- A small sign plate beside the canopy catch of an engine bay. It must offer a flat field for a 60 × 25 mm label, facing the machine's right.
- Datum: the middle of the top of a 30 mm square steel post.
- The post's right face has four pilot holes for 4.2 mm tapping screws, 6 mm before and behind its middle, 14 and 40 mm below its top.
- The plate may not rise above the post's top.
- A petrol tank stands behind the post: from 57 mm behind the datum, everything lower than 43 mm below the post's top is taken.
- Engine vibration and rain; no other load.
- 300 a year.

The label cannot go over the screws, so the plate reaches back beyond the post. It starts flush with the post's front and ends 95 mm behind the middle, 110 mm in all.

The petrol tank decides the lower edge. At the post the plate is 53 to 56 mm deep, enough for both rows of screws. Behind the post it slopes up to a depth of 18 mm. Where the tank begins the plate is only 38 mm deep, which leaves 5 mm of air. A label 60 × 25 mm still fits between the screw heads and the slope.

Sheet of 2 mm S235 stays flat on four screws and does not rattle. The laser cuts outline and 4.5 mm holes in one go, with no fold. The outer corners have a 3 mm radius, because hands reach past them to the catch.

CAD program (FreeCAD, mm):

```python
"""Post plate."""

import FreeCAD as App
import Part
from FreeCAD import Vector

SIDES = (-1, 1)  # before and behind the post's middle
CLEAR = {3: 3.4, 4: 4.5, 5: 5.5, 6: 6.6, 8: 9, 10: 11, 12: 13.5}  # clearance holes
TUBE = 30
CANOPY_T = 2

POST_SCREWS = [(s * 6, z) for s in SIDES for z in (-14, -40)]  # from the top of the post


def make_post_plate():
    """Lies on the post's right face. The origin is the middle of that face's top edge, 15 to the right of the datum; x runs to the rear and z up."""
    corners = [(-TUBE / 2, -56), (TUBE, -52), (95, -18), (95, 0), (-TUBE / 2, 0)]
    points = [Vector(x, 0, z) for x, z in corners]
    face = Part.Face(Part.makePolygon(points + points[:1]))
    plate = face.extrude(Vector(0, CANOPY_T, 0))

    # all corners are rounded but the blunt one at the bottom
    rounded = [
        e for e in plate.Edges
        if abs(e.CenterOfMass.y - CANOPY_T / 2) < 0.01 and abs(e.CenterOfMass.x - TUBE) > 0.01
    ]
    plate = plate.makeFillet(3, rounded)

    holes = [
        Part.makeCylinder(CLEAR[4] / 2, CANOPY_T, Vector(x, 0, z), Vector(0, 1, 0))
        for x, z in POST_SCREWS
    ]
    return plate.cut(holes)


result = make_post_plate()
Part.show(result)
```
